When a robot's spring-loaded steering arm is let go, it swings against a rubber-like buffer. I need the block that holds this buffer on the chassis.

Use the centre of the buffer's seat as datum. The buffer is 60 across and has an M10 stud 12 long. Its axis is level and points forward, turned 30° toward the machine's right. A vertical chassis wall of mild steel lies 26.6 behind the datum, square to the machine's length. A steel channel's flat underside is 42 above it. Both can be welded to.

The arm brings 40 J, or 70 J from full lock, and the buffer gives up to 28 mm. At 70 J that is 2.5 kN on average; allow 9 kN at the peak. We build 300 machines a year, for indoor use.

The block only has to fill the wedge between a square wall and a buffer turned by 30°. A piece of solid S235 with one mitred saw cut does that, and it welds to both the wall and the channel.

It is 60 wide and 80 high, with its top against the channel. The mitred face measures 60 / cos 30° = 69 by 80 mm, so the 60 mm buffer is backed all over. The depth runs from 9 mm on the right to 44 on the left.

At 9 kN the 60 × 80 back presses on the wall with about 2 MPa, so strength doesn't set the size. The M10 hole is square to the mitred face and 14 deep, which leaves 2 beyond the stud's end.

The part in FreeCAD (millimetres):

```python
"""Stop block."""

import math
import FreeCAD as App
import Part
from FreeCAD import Vector

HEAVY = 7.94
BASE_Z = 373
FRONT_WALL_Y = -125
UNDER_BASE = BASE_Z - HEAVY
FORK_H = 60
KINGPIN_Y = -395
STEER_RANGE = (-25, 55)
STEER_Z = 283
ARM_BUFFER, ARM_BUFFER_R, ARM_BUFFER_GIVE, STOP_BLOCK_W, STOP_BLOCK_H = 60, 388, 28, 60, 80
ARM_ANGLE = 65
ARM_W = 50
ARM_H = 40
ARM_Z = STEER_Z - ARM_H / 2
UP = Vector(0, 0, 1)
DOWN = Vector(0, 0, -1)
AFT = Vector(0, 1, 0)
SIDES = (1, -1)


def outline(points, z):
    """A closed outline."""
    corners = [Vector(x, y, z) for x, y in points]
    return Part.Face(Part.makePolygon(corners + corners[:1]))


def hole(d, point, axis, depth):
    """A drill along axis, as deep to either side of the point."""
    return Part.makeCylinder(d / 2, 2 * depth, point - axis * depth, axis)


ARM_STOP_ANGLE = STEER_RANGE[1] + ARM_ANGLE - 90
TURN = App.Rotation(UP, -ARM_STOP_ANGLE)
ARM_STOP = Vector(0, KINGPIN_Y, ARM_Z) + TURN.multVec(Vector(-ARM_BUFFER_R, ARM_W / 2 + ARM_BUFFER - ARM_BUFFER_GIVE, 0))

lean = STOP_BLOCK_W / 2 * math.tan(math.radians(ARM_STOP_ANGLE))
block = outline([(-STOP_BLOCK_W / 2, lean), (STOP_BLOCK_W / 2, -lean), *[(s * STOP_BLOCK_W / 2, FRONT_WALL_Y - ARM_STOP.y) for s in SIDES]],
                UNDER_BASE - FORK_H - ARM_Z).extrude(DOWN * STOP_BLOCK_H)

result = block.cut(hole(10, Vector(0, 0, 0), TURN.multVec(AFT), 14))
Part.show(result)
```
